Each front leg of a survey drone is a pair of upright plates, 20 mm apart, and this is one of them. Measure outward from the aircraft's centre line and up from the ground. At the top the plate is held by a block with M4 threads at (138, 334), (138, 316) and (156, 324) that ends 163 mm out. The body's underside is at 352, the collar wall's face at 130 out and the collar ring's top at 308. The foot is a rubber disc 30 mm across, centred at (265, 15), and the disc alone should touch the ground. In a hard landing each plate takes 150 N upward at the foot. It stands in wet grass. Yearly need: 160.

Bending governs, and it grows with the distance from the foot's upright line. The plate is therefore an arch of 531.5 mm radius that rises almost straight from the foot and turns inward near the top. At mid-height the lever is about 30 mm; a straight leg would have twice that.

It is routed from 4 mm phenolic laminate, 31 mm wide. Where it leaves the block the stress is 150 × 102 / (4 × 31² / 6) = 24 MPa.

Two curved slots, 16 mm wide, save weight along the middle of the arch. They leave 7.5 mm each side and keep 86 % of the bending strength, which gives 150 × 71 / (0.86 × 641) = 19 MPa halfway along the upper slot. There the load also pushes across the arch with 75 N and bends each strip over the slot's 57.5 mm: 75 / 2 × 57.5 / 2 / (4 × 7.5² / 6) = 29 MPa. With 2 MPa of plain compression that makes about 50 MPa, twice the stress at the root and the highest in the plate. Phenolic laminate breaks at about 100 MPa in bending, so the plate holds with a factor of two.

Three more holes along the arch and one at the foot take spacers that join it to its twin. The toe ends 5 mm above the ground, so the rubber lands first. The heel clears collar wall and ring by 1 mm.

The model, in OpenSCAD:

```openscad
// Leg plate.

$fn = 96;

PLATE = 3;
BODY_Z = 352;
COLLAR_R = 130;
COLLAR_Z = 305;
LEG_THICK = 4;
LEG_CENTRE = -267;
LEG_R = 531.5;
LEG_WIDE = 31;
LEG_SLOT = 16;
LEG_SLOTS = [[14, 7], [26.8, 6.2]];  // start and length along the arc, degrees
LEG_ROOT_SCREWS = [[138, 334], [138, 316], [156, 324]];
FOOT_D = 30;
FOOT_PROUD = 5;
FOOT = [265, FOOT_D / 2];
LEG_SPACERS = concat(
    [for (s = [[0, 24], [-7, 11.7], [5, 10]])
        [LEG_CENTRE + (LEG_R + s[0]) * cos(s[1]), (LEG_R + s[0]) * sin(s[1])]],
    [FOOT]
);

// Points along an arc from angle a to angle b, without the last one.
function arc(c, r, a, b, n = $fn) =
    [for (i = [0 : n - 1]) let (t = a + (b - a) * i / n) c + r * [cos(t), sin(t)]];

// A slot with round ends along an arc about c.
module arc_slot(c, r, start, size, wide) {
    end = start + size;
    polygon(concat(
        arc(c, r + wide / 2, start, end),
        arc(c + r * [cos(end), sin(end)], wide / 2, end, end + 180),
        arc(c, r - wide / 2, end, start),
        arc(c + r * [cos(start), sin(start)], wide / 2, start + 180, start + 360)
    ));
}

// An arch about (centre, 0), from the collar to its toe.
module leg_outline(centre, r, root_wide, slots, holes) {
    toe = LEG_WIDE / 2;
    root = root_wide / 2;
    heel_x = COLLAR_R + 1;
    heel_z = COLLAR_Z + PLATE + 1;
    toe_z = FOOT_PROUD + toe;
    c = [centre, 0];

    function point(out, z) = [centre + sqrt(pow(r + out, 2) - z * z), z];

    // The toe's arc spans the leg and dips to FOOT_PROUD.
    toe_out = point(toe, toe_z)[0];
    toe_in = point(-toe, toe_z)[0];
    half = (toe_out - toe_in) / 2;
    toe_r = (half * half + toe * toe) / (2 * toe);
    toe_a = asin((toe_r - toe) / toe_r);

    difference() {
        // rounds the inner corner under the heel
        offset(r = -2) offset(delta = 2)
            polygon(concat(
                arc(c, r + root, asin(BODY_Z / (r + root)), asin(toe_z / (r + root))),
                arc([(toe_out + toe_in) / 2, FOOT_PROUD + toe_r], toe_r, -toe_a, toe_a - 180),
                arc(c, r - root, asin(toe_z / (r - root)), asin(heel_z / (r - root))),
                [point(-root, heel_z), [heel_x, heel_z], [heel_x, BODY_Z]]
            ));
        for (s = slots)
            arc_slot(c, r, s[0], s[1], LEG_SLOT);
        for (p = holes)
            translate(p) circle(d = 4.3);
    }
}

linear_extrude(LEG_THICK)
    leg_outline(LEG_CENTRE, LEG_R, LEG_WIDE, LEG_SLOTS, concat(LEG_ROOT_SCREWS, LEG_SPACERS));
```
